- A screwed cover on an outdoor instrument must not work loose or be opened without a tool. This part holds it.
- Datum: the axis of an M4 thread in the housing's lug, at the lug's flat top. +x points to the cover's axis, 74 mm away.
- Cover flange: 68.5 mm radius, underside at z = 0, top at z = 5.5 mm, with a 0.8 mm chamfer on its upper edge. Above it the grip rises at 65.5 mm radius.
- Lug: 15 mm wide, reaching to x = -6 mm.
- Hold the cover against 50 N at its rim.
- With the screw one turn (0.7 mm) slack, the part must swing clear of the cover and back again, without coming off.
- An M4 x 12 socket-head screw and a 7 mm lock washer are available.
- -20 to 60 °C, wet; 1,500 a year.

The clamp works as a short lever, milled from 316L bar with open steps. It stands on a 2 mm wide heel at its back. The rest of the underside is relieved by 0.4 mm, so the clamp bears only on its heel and its lip.

The lip starts at 5.5 mm height and reaches x = 8 mm. It laps 2.5 mm over the flange and stops 0.5 mm short of the grip. With 2 kN in the screw, the lever gives it about 0.7 kN. At a friction of 0.15 this holds about 100 N at the rim, still to be tested.

Below the lip the front is round, 5 mm in radius, and clears the flange as the clamp turns. Ramps 0.8 mm high on both sides of the lip lift the slack clamp onto the flange as it swings back. A 4.7 mm deep counterbore takes the washer and the screw's whole head.

The model, in FreeCAD:

```python
"""Cover clamp. It stands on its heel, and the screw draws its lip down on the cover's flange; slackened, it swings clear."""

import math

import FreeCAD as App
import Part
from FreeCAD import Vector

FLANGE_T = 5.5
CLAMP_R = 5
CLAMP_H = 10
CLAMP_LIP = 8
HEEL_W, HEEL_H, CLAMP_HOLE, CLAMP_SINK_D, CLAMP_SINK = 2, 0.4, 4.5, 7.5, 4.7
RAMP, RAMP_X, RAMP_END_R = 0.8, 3.5, 1.9  # chamfers on lip and flange lift the slack clamp as it swings back

# Outline with a rounded lip
lip_x = math.sqrt(CLAMP_LIP**2 - CLAMP_R**2)
sides = Part.makePolygon([
    Vector(lip_x, CLAMP_R, 0),
    Vector(-CLAMP_R, CLAMP_R, 0),
    Vector(-CLAMP_R, -CLAMP_R, 0),
    Vector(lip_x, -CLAMP_R, 0),
])
lip_arc = Part.Arc(Vector(lip_x, -CLAMP_R, 0), Vector(CLAMP_LIP, 0, 0), Vector(lip_x, CLAMP_R, 0))
outline = Part.Wire(sides.Edges + [lip_arc.toShape()])
clamp = Part.Face(outline).extrude(Vector(0, 0, CLAMP_H))

# Room for the flange under the lip, round the foot
sides = Part.makePolygon([
    Vector(0, -CLAMP_R, 0),
    Vector(0, -CLAMP_LIP, 0),
    Vector(2 * CLAMP_LIP, -CLAMP_LIP, 0),
    Vector(2 * CLAMP_LIP, CLAMP_LIP, 0),
    Vector(0, CLAMP_LIP, 0),
    Vector(0, CLAMP_R, 0),
])
foot_arc = Part.Arc(Vector(0, CLAMP_R, 0), Vector(CLAMP_R, 0, 0), Vector(0, -CLAMP_R, 0))
outline = Part.Wire(sides.Edges + [foot_arc.toShape()])
clamp = clamp.cut(Part.Face(outline).extrude(Vector(0, 0, FLANGE_T)))

# A ramp under each side of the lip
ramp_h = 2 * RAMP
top_r = RAMP_END_R - ramp_h  # 45 degree flanks
for side in (1, -1):
    y = side * (CLAMP_R - RAMP + RAMP_END_R)
    end = Vector(RAMP_X, y, FLANGE_T)
    ramp_end = Part.makeCone(RAMP_END_R, top_r, ramp_h, end, Vector(0, 0, 1), 180)
    ramp_end = ramp_end.rotated(end, Vector(0, 0, 1), 90)
    section = Part.makePolygon([
        Vector(RAMP_X, y - RAMP_END_R, FLANGE_T),
        Vector(RAMP_X, y + RAMP_END_R, FLANGE_T),
        Vector(RAMP_X, y + top_r, FLANGE_T + ramp_h),
        Vector(RAMP_X, y - top_r, FLANGE_T + ramp_h),
        Vector(RAMP_X, y - RAMP_END_R, FLANGE_T),
    ])
    ramp = Part.Face(section).extrude(Vector(CLAMP_LIP, 0, 0))
    clamp = clamp.cut(ramp.fuse(ramp_end))

# Only the heel touches the ground
clamp = clamp.cut(Part.makeBox(2 * CLAMP_LIP, 2 * CLAMP_LIP, 2 * HEEL_H, Vector(HEEL_W - CLAMP_R, -CLAMP_LIP, -HEEL_H)))

# Counterbored screw hole
clamp = clamp.cut(Part.makeCylinder(CLAMP_HOLE / 2, CLAMP_H))
clamp = clamp.cut(Part.makeCylinder(CLAMP_SINK_D / 2, CLAMP_SINK, Vector(0, 0, CLAMP_H - CLAMP_SINK)))

result = clamp.removeSplitter()
Part.show(result)
```
